Fixed half of the hinge on which a drone's nose or tail rotor arm folds down 90°. 400 a year; outdoors, with spray.

Datum: the straight arm's axis above the pin; x outward, z up.
- Frame: plates at z ±25, ending near x −28. Vertical M5 bolts at x −42 and −72, y ±19.5; 4 mm dowels from below at x −52, y ±19.5.
- Pin: 8 mm, along y at z −30, 40 mm between head and nut.
- Arm: lug 20 mm wide on the pin. Beyond it the lower half of a 42 mm cylinder, flat at z 0, ends at x 69 in a step with a 6.5 mm corner radius. A collar from x 6.5 to 16, 44 mm wide, has its underside at z −21.5.
- A sleeve, bore 42.05 mm, locks both halves. Its mouth, at x 16.5, has a cone at 30° to the axis.
- A 10 mm lead passes along the axis.
- The rotor lifts 175 N at x 540. Folded, the arm must hang at 90° without other support.

Lift brings 175 x 0.54 = 95 N m, and the joint must close without play after thousands of foldings. I mill the base from one block of 6061-T6 and anodise it.

A 50 mm square block fills the space between the plates. From it grows the upper half of the cylinder, reaching x 68. Lift presses the arm's flat up against it. If all of that bore on the end of the flat, at x 61.5 where the tip's rounded corner begins, 1.54 kN would act 42.5 mm from the root. The half ring's modulus there is about 960 mm³, so the stress is 68 MPa without the sleeve's help. A cone at the root, at 30° to the axis, meets the sleeve's mouth and takes up the play.

Two ears 9.9 mm thick hold the pin, 20.2 mm apart, so the lug has 0.2 mm of play. They reach 15 mm below the pin and end in a flat at x 8.5, where the hanging arm's collar comes to rest.

A 30 mm bore lets the lead through. Inside corners have 6.5 mm radii for the cutter, and four cross holes hold the block on its milling fixture.

The part in OpenSCAD (millimetres):

```openscad
// End hinge base. For nose and tail. Its four cross holes hold it on the milling fixture.

$fn = 96;
eps = 0.01;

BLOCK = 50;
BOLT_HOLE = 5.5;
PIN_DROP = 30;
PIN_D = 8;
EAR_R = 8;
EAR_IN = 10.1;
EAR_OUT = 20;
EAR_ROOT = -26;
NOTCH_R = 6.5;
EAR_STOP = 15;  // how far the ears of nose and tail reach below the pin, where the hanging arm's collar meets them
BLOCK_X = [-80, -10];
BLOCK_BORE = 30;
BLOCK_BOLT = 19.5;
FLAT_BOLTS = [-42, -72];  // the frame's vertical bolts
UPRIGHT_BOLTS = [-32, -62];  // the cross holes for the milling fixture
FLAT_DOWELS = -52;
DOWEL_SEAT = 3.97;
DOWEL_DEPTH = 9;
COLLAR_HALF = 22;
COLLAR_UNDER = 21.5;
COLLAR_CORNER = 12;
LOCK_D = 42;
LOCK_PLAY = 0.05;
CONE_END = 19;
CONE_ANGLE = 30;
TONGUE_END = 68;
LEAD_IN = 0.5;
SIDES = [1, -1];

LOCK_R = (LOCK_D - LOCK_PLAY) / 2;
EYE_TOP = EAR_R - PIN_DROP;
STOP_X = PIN_DROP - COLLAR_UNDER;
STOP_EAR = [
    [0, -PIN_DROP - EAR_STOP],
    [STOP_X, -PIN_DROP - EAR_STOP],
    [STOP_X, -PIN_DROP],
    [EAR_R^2 / STOP_X, EAR_R * sqrt(1 - (EAR_R / STOP_X)^2) - PIN_DROP]
];

// The radius of the lock's cone there.
function cone(x) = LOCK_R + (CONE_END - x) * tan(CONE_ANGLE);

// A body of revolution about the x axis from [radius, length] corners.
module turned_x(profile) {
    rotate([0, 90, 0]) rotate_extrude() polygon(profile);
}

// A bore for the hinge pin between two faces, with a lead-in at each.
module pin_seat(d, half) {
    r = d / 2;
    translate([0, 0, -PIN_DROP]) rotate([90, 0, 0]) {
        cylinder(h = 2 * half, r = r, center = true);
        for (s = SIDES)
            rotate([s > 0 ? 0 : 180, 0, 0])
                translate([0, 0, half - LEAD_IN])
                    cylinder(h = LEAD_IN + eps, r1 = r, r2 = r + LEAD_IN + eps);
    }
}

// An outline that takes in the eye round the pin; some corners have the cutter's radius.
module base_side(ear) {
    back = BLOCK_X[0];
    face = BLOCK_X[1];
    half = BLOCK / 2;
    offset(r = -NOTCH_R) offset(delta = NOTCH_R)
        polygon([
            [back, half], [back, -half], [EAR_ROOT, -half], ear[0],
            [0, EYE_TOP], [face, EYE_TOP], [face, 0],
            [TONGUE_END - NOTCH_R, 0], [TONGUE_END, NOTCH_R], [TONGUE_END, half]
        ]);
    translate([TONGUE_END - NOTCH_R, NOTCH_R]) circle(NOTCH_R);
    polygon(concat(ear, [[-EAR_R, -PIN_DROP]]));
    translate([0, -PIN_DROP]) circle(EAR_R);
}

// Blind, up from z = 0, with the drill's point.
module dowel_hole() {
    r = DOWEL_SEAT / 2;
    rotate_extrude()
        polygon([[0, -eps], [r, -eps], [r, DOWEL_DEPTH], [0, DOWEL_DEPTH + 0.3 * DOWEL_SEAT]]);
}

// The collar in front of the block, turned down to the lock's cone.
module collar() {
    c = COLLAR_HALF;
    k = COLLAR_HALF - COLLAR_CORNER;
    start = BLOCK_X[1] - eps;
    translate([start, 0, 0]) intersection() {
        rotate([90, 0, 90]) linear_extrude(CONE_END - start)
            polygon([[c, -NOTCH_R], [c, k], [k, c], [-k, c], [-c, k], [-c, -NOTCH_R]]);
        rotate([0, 90, 0])
            cylinder(h = CONE_END - start, r1 = cone(start), r2 = LOCK_R);
    }
}

module hinge_block(ear) {
    half = BLOCK / 2;
    ear_bottom = -PIN_DROP - EAR_STOP;
    difference() {
        intersection() {
            union() {
                translate([BLOCK_X[0], -half, -half])
                    cube([BLOCK_X[1] - BLOCK_X[0], BLOCK, BLOCK]);
                collar();
                turned_x([[0, CONE_END - eps], [LOCK_R, CONE_END - eps], [LOCK_R, TONGUE_END - 1],
                          [LOCK_R - 1, TONGUE_END], [0, TONGUE_END]]);
                for (y = [EAR_IN, -EAR_OUT])
                    translate([BLOCK_X[0], y, ear_bottom])
                        cube([STOP_X - BLOCK_X[0], EAR_OUT - EAR_IN, EYE_TOP + NOTCH_R - ear_bottom]);
            }
            rotate([90, 0, 0]) linear_extrude(BLOCK, center = true) base_side(ear);
        }
        turned_x([[0, BLOCK_X[0] - eps], [BLOCK_BORE / 2, BLOCK_X[0] - eps],
                  [BLOCK_BORE / 2, TONGUE_END - 1], [BLOCK_BORE / 2 + 1 + eps, TONGUE_END + eps],
                  [0, TONGUE_END + eps]]);
        pin_seat(PIN_D + 0.03, EAR_OUT);
        for (x = UPRIGHT_BOLTS, s = SIDES)
            translate([x, 0, s * BLOCK_BOLT]) rotate([90, 0, 0])
                cylinder(h = BLOCK + 2 * eps, d = BOLT_HOLE, center = true);
    }
}

difference() {
    hinge_block(STOP_EAR);
    for (x = FLAT_BOLTS, s = SIDES)
        translate([x, s * BLOCK_BOLT, 0])
            cylinder(h = BLOCK + 2 * eps, d = BOLT_HOLE, center = true);
    for (s = SIDES)
        translate([FLAT_DOWELS, s * BLOCK_BOLT, -BLOCK / 2]) dowel_hole();
}
```
